Front half of a drone's tilting camera head. It turns from level to straight down about an axis across the nose. Origin on that axis in the middle; seen from the front, x right, y back, z up.

- The head hangs in a bay 28 mm wide, with a roof 10.2 above the axis. The left cheek has a 5.2 mm round seat from x −14 to −15.6; at the right, the servo's 3 mm shaft leaves the head.
- Servo case: x −3.6 to 11.4, y −10.1 to 3.4, z ±3.1. Peak torque 30 mN m.
- Camera: barrel 7 mm across and 3.2 long, centred at x 3, z 0, its front at y −16; behind it an 8 x 8 x 2.4 holder, which must sit square.
- The rear half meets this part at y 0, with 1.4 mm screws at (x, z) = (−6.5, −5.9) and (6.5, 5.9).
- A front plate has two pins, 1.4 across and 1 long, at x −8.5 and 9.5, z 0.
- 50,000 a year.

With the joint on the tilt axis, the trunnion and the shaft hole are both cut in half lengthwise, so a mould that opens straight ahead forms them without slides. ABS is light, accurate and cheap enough for this cup.

The shell has 1.2 mm walls and a face 1.08 mm thick. It is 27.4 mm wide and 19.2 high at the axis, and tapers to 26.8 x 15.6 at the face, which helps it out of the tool and keeps it clear of cheeks and roof. The left side carries half of a 5 mm trunnion; the right has half of a 3.5 mm hole for the shaft.

Inside, a collar round the 7.1 mm lens hole stops the camera's holder, and four short ribs above and below square it. More ribs cradle the servo, with 0.1 mm of play, and take its torque.

One screw boss stands above the servo and one low beside it, both more than 1 mm from its case. Two 1.5 mm holes in the face take the plate's pins.

CAD program (FreeCAD, mm):

```python
"""Camera front."""

import math
import FreeCAD as App
import Part
from FreeCAD import Vector

WALL, RIB = 1.2, 1.05
GAP = 0.1
HEAD = [(0, 13.7, 9.6), (10.5, 13.5, 9.3), (16, 13.4, 7.8)]
LENS_X = 3
LENS_D = 7
TRUNNION_D, TRUNNION_END = 5, 15.5
HEAD_SCREWS = [(-6.5, -5.9), (6.5, 5.9)]
FACE_PINS = [(-8.5, 0), (9.5, 0)]
SERVO_X = (-3.6, 11.4)
SERVO_T = 6.2
SPLINE_D = 3
SENSOR_W, SENSOR_T, LENS_L, SENSOR_PLAY = 8, 2.4, 3.2, 0.1
SMALL = (1.4, 1.1, 1.6, 3.1, 3.2)


def tan(degrees):
    return math.tan(math.radians(degrees))


def round_about(corners):
    """Each corner with the unit vectors toward its two neighbours, and its radius."""
    points = [Vector(x, y, 0) for x, y, r in corners]
    for k, here in enumerate(points):
        back = (points[k - 1] - here).normalize()
        on = (points[(k + 1) % len(points)] - here).normalize()
        yield here, back, on, corners[k][2]


def profile(corners, y):
    """A wire through corners (x, z, radius) at y."""
    runs, edges = [], []
    for here, back, on, r in round_about(corners):
        run = [here]
        if r:
            half = back.getAngle(on) / 2
            reach = r / math.tan(half)
            middle = (back + on).normalize() * (r / math.sin(half) - r)
            run = [here + back * reach, here + middle, here + on * reach]
        runs.append([Vector(p.x, y, p.y) for p in run])
    for run, following in zip(runs, runs[1:] + runs[:1]):
        if len(run) > 1:
            edges.append(Part.Arc(*run).toShape())
        edges.append(Part.LineSegment(run[-1], following[0]).toShape())
    return Part.Wire(edges)


def inset(corners, by):
    """Anticlockwise corners moved inward by one distance."""
    moved = []
    for here, back, on, r in round_about(corners):
        a, b = Vector(back.y, -back.x, 0), Vector(-on.y, on.x, 0)
        p = here + (a + b) * (by / (1 + a.dot(b)))
        moved.append((p.x, p.y, r and max(r - by * math.copysign(1, on.cross(back).z), 0.2)))
    return moved


def symmetric(right):
    """A right half, listed anticlockwise, with its mirror image."""
    return [*right, *((-x, y, r) for x, y, r in reversed(right) if x)]


def oblong(x0, x1, y0, y1, r=0):
    return [(x0, y0, r), (x1, y0, r), (x1, y1, r), (x0, y1, r)]


def prism(corners, y0, y1, draft):
    """True to its corners at y0, and growing by the draft toward y1."""
    grown = inset(corners, -abs(y1 - y0) * tan(draft))
    return Part.makeLoft([profile(corners, y0), profile(grown, y1)], True, True)


def rod(start, way, d, length, draft=0):
    """Round, d across at its start, and growing by the draft along its way."""
    if draft:
        return Part.makeCone(d / 2, d / 2 + length * tan(draft), length, Vector(*start), Vector(*way))
    return Part.makeCylinder(d / 2, length, Vector(*start), Vector(*way))


def rib(x, z0, z1):
    """The plan of a rib along z."""
    return oblong(x - RIB / 2, x + RIB / 2, min(z0, z1), max(z0, z1))


def head_outline(half_w, half_h, depth=0):
    return inset(symmetric([(half_w - 1.2, -half_h, 0.42 * half_h), (half_w + 0.25, 0, 2 * half_h), (half_w - 1.2, half_h, 0.42 * half_h)]), depth)


def head_front(depth):
    rows = [(-0.5 * bool(depth), *HEAD[0][1:]), HEAD[1], (HEAD[2][0] - depth * 0.9, HEAD[2][1], HEAD[2][2] + depth * 0.25)]
    return Part.makeLoft([profile(head_outline(w, h, depth), -ahead) for ahead, w, h in rows], True, True)


def head_axle():
    """The plain trunnion on the left, and the hole for the servo's spline on the right."""
    start = HEAD[0][1] - WALL + 0.3
    return rod((-start, 0, 0), (-1, 0, 0), TRUNNION_D, TRUNNION_END - start), rod((SERVO_X[1], 0, 0), (1, 0, 0), SPLINE_D + 0.5, 4)


def servo_cradle(y_tip, y_root):
    """Ribs above, below and beside the servo's case."""
    z, end = SERVO_T / 2 + GAP, SERVO_X[0] - GAP
    ribs = [rib(x, s * z, s * 10) for x in (SERVO_X[0] + 1.2, SERVO_X[1] - 1.9) for s in (1, -1)]
    return [prism(plan, y_tip, y_root, 0.5) for plan in (*ribs, oblong(end - RIB, end, -1.5, 1.5))]


def make_camera_front():
    _, pilot, _, _, boss = SMALL
    face, (trunnion, spline_hole) = -HEAD[2][0], head_axle()

    inside = servo_cradle(-3, face)
    inside += [rod((x, 0, z), (0, -1, 0), boss, 16, 0.5) for x, z in HEAD_SCREWS]
    inside += [prism(rib(x, z, 2 * z), -0.5, face, 0.5) for x, z in HEAD_SCREWS]
    # The camera's square holder stops on a collar, and four ribs keep it level
    z, seat = (SENSOR_W + SENSOR_PLAY) / 2, face + LENS_L
    inside.append(rod((LENS_X, seat, 0), (0, -1, 0), LENS_D + GAP + 2 * RIB, LENS_L, 0.5))
    inside += [prism(rib(x, s * z, s * 10), seat + SENSOR_T - 0.3, face, 0.5) for x in (LENS_X - 2.8, LENS_X + 2.8) for s in (1, -1)]
    inside = inside[0].multiFuse(inside[1:]).common(head_front(WALL / 2))

    # Only the front half of the trunnion belongs to this part
    trunnion = trunnion.common(Part.makeBox(40, 20, 40, Vector(-20, -20, -20)))
    front = head_front(0).cut(head_front(WALL))
    front = front.multiFuse([inside, trunnion]).removeSplitter()

    holes = [spline_hole, rod((LENS_X, face, 0), (0, 1, 0), LENS_D + GAP, LENS_L + 0.1, 0.5)]
    holes += [rod((x, face, z), (0, 1, 0), 1.5, 2) for x, z in FACE_PINS]
    holes += [rod((x, 0, z), (0, -1, 0), pilot, 5.5, -0.55) for x, z in HEAD_SCREWS]
    for hole in holes:
        front = front.cut(hole)
    return front.removeSplitter()


result = make_camera_front()
Part.show(result)
```
